Two upright steel plates, 8 mm thick with their inner faces 80 mm apart, form the post of a 98 kg outdoor robot. A round spacer is needed that is welded between them at two heights, square to both, and keeps them parallel. At each place the plates have a round lobe of 114 mm diameter, concentric with the spacer, and the weld must lie on that lobe. Within the spacer each plate has a hole, which reaches 25 mm below the spacer's axis at the lower place and 23 mm at the upper. Behind the upper spacer a box tube fills the gap between the plates, with its face 54 mm from the spacer's axis, and the strap must pass between the two. The spacer also takes the strap when the robot is lifted or lashed down in a van, so one of them may carry the whole 1 kN. It stands in rain and road spray; 100 are needed a year.

The gap fixes the length at 80 mm, and the rest follows from strap and weld. I saw it from round S235 tube, which welds readily to the plates and gives the strap no edge. An outside diameter of 76.1 mm leaves 19 mm of lobe all round for the fillet weld, and 54 − 38 = 16 mm before the box tube at the upper place. There a lifting sling about 6 mm thick passes, and a torch reaches the weld. A tube of 102 mm would still have 6 mm of lobe for its weld, but would leave only 54 − 51 = 3 mm before the box tube, too little for either.

The wall is settled by the strap trying to flatten the tube. Taken harshly as two opposite line loads, 1 kN gives 0.318 × 1,000 × 36.55 = 11.6 N m. Over 80 mm of 3 mm wall, with a section modulus of 120 mm³, that is 97 MPa, against a yield of 235. Across the drain hole 72 mm of wall are left, and the stress is 108 MPa. A 2 mm wall would reach about 245 MPa there. The ends are sawn square and need no other work. The tube is powder coated together with the finished post, since a coat put on earlier would burn at the welds.

Rain comes in through the plates' holes, and would stand 10 to 12 mm deep in a plain tube. An 8 mm drain hole in the underside lets it out, 12 mm from one end and so beside the strap. The welder turns this hole to the bottom.

At the upper place each plate also has an M5 thread for the leg's cover, 32 mm above the tube's axis. The tube's bore clears it by only 35 − 34.5 = 0.5 mm, which the tube's own tolerance can use up. The designers of plate and cover are asked to set this screw 6 mm lower.

The part in CadQuery (millimetres):

```python
"""Post barrel."""

import cadquery as cq

POST_HALF = 40
BARREL_D = 76.1
TUBE_WALL = 3
DRAIN_D, DRAIN_AT = 8, 12  # the drain hole, and how far it lies from the tube's end


def make_tube(outside, wall, length):
    return cq.Workplane("XY").circle(outside / 2).circle(outside / 2 - wall).extrude(length)


def make_post_barrel():
    """Its underside, once welded in, is at -y."""
    tube = make_tube(BARREL_D, TUBE_WALL, 2 * POST_HALF)
    drain = cq.Workplane("XZ", origin=(0, 0, DRAIN_AT)).circle(DRAIN_D / 2).extrude(BARREL_D)
    return tube.cut(drain)  # lets the rain out


result = make_post_barrel()
```
